- Keeps rain, dust and hose water out of the seam between a drone's plastic tray and its cover, along one long side.
- Datum: the shell's centre, in the plane of the seam.
- Both rims are 2 mm wide and face each other across a 2 mm gap when the cover is screwed down.
- The rims' outer edge runs straight at x = 155 mm, from y = -107 to 107 mm. At each end it turns inward through 45 degrees on a 24 mm radius.
- Round rubber collars interrupt the seam at both corners. The seal must end 21 mm short of the two 45 degree lines through the centre.
- The seal is glued to the tray's rim. The cover comes off for service and goes back on the same seal.
- Two per drone, 400 a year.

A 2 mm gap between thin, formed rims needs something soft that evens out their waviness. I use closed-cell EPDM foam, which doesn't soak up water, 3 mm thick. Closing the seam squeezes it by a third.

The strip is 4 mm wide. At the rim's own 2 mm it would be taller than it is wide, and would tip over as the cover comes down. Its outer edge follows the shell's, so the extra 2 mm lies inside, out of sight.

It is cut from sheet to its final outline, with the corner curves in it. A straight strip bent round a 24 mm radius would pucker on the inside, just where the seam meets the collar. The ends are cut along the 45 degree lines, so that they lie flat against the collars. At 400 a year, cutting from a file needs no die.

The part in CadQuery (millimetres):

```python
"""Side seal, uncompressed; z = 0 is its underside on the tray's rim, 1 mm below the middle of the seam."""

import math
import cadquery as cq

SHELL_SIDE = 155
SHELL_CORNERS = ((63, 174, 8), (75, 183, 14), (89, 183, 18), (SHELL_SIDE, 117, 24))  # x, y, radius
COLLAR_HOLE = 42
SEAL_W, SEAL_T = 4, 3  # closed-cell EPDM, squeezed by a third


def sin(a):
    return math.sin(math.radians(a))


def cos(a):
    return math.cos(math.radians(a))


# centre of the rounded corner between the side and the 45 degree collar face
_, corner_y, outer_r = SHELL_CORNERS[3]
inner_r = outer_r - SEAL_W
cx = SHELL_SIDE - outer_r
cy = corner_y - outer_r * math.tan(math.radians(22.5))


def on_corner(r, a):
    return cx + r * cos(a), cy + r * sin(a)


def end_angle(r):
    """Bearing at which the corner arc of radius r meets the edge of the collar hole."""
    reach = COLLAR_HOLE / 2 - (cx - cy) / math.sqrt(2)
    return math.degrees(math.acos(reach / r)) - 45


outer_end, inner_end = end_angle(outer_r), end_angle(inner_r)

# half of the seal, mirrored about the middle of the side
seal = (
    cq.Workplane("XY")
    .moveTo(SHELL_SIDE, 0)
    .lineTo(SHELL_SIDE, cy)
    .threePointArc(on_corner(outer_r, outer_end / 2), on_corner(outer_r, outer_end))
    .lineTo(*on_corner(inner_r, inner_end))
    .threePointArc(on_corner(inner_r, inner_end / 2), (SHELL_SIDE - SEAL_W, cy))
    .lineTo(SHELL_SIDE - SEAL_W, 0)
    .close()
    .extrude(SEAL_T)
    .mirror("XZ", union=True)
)

result = seal
```
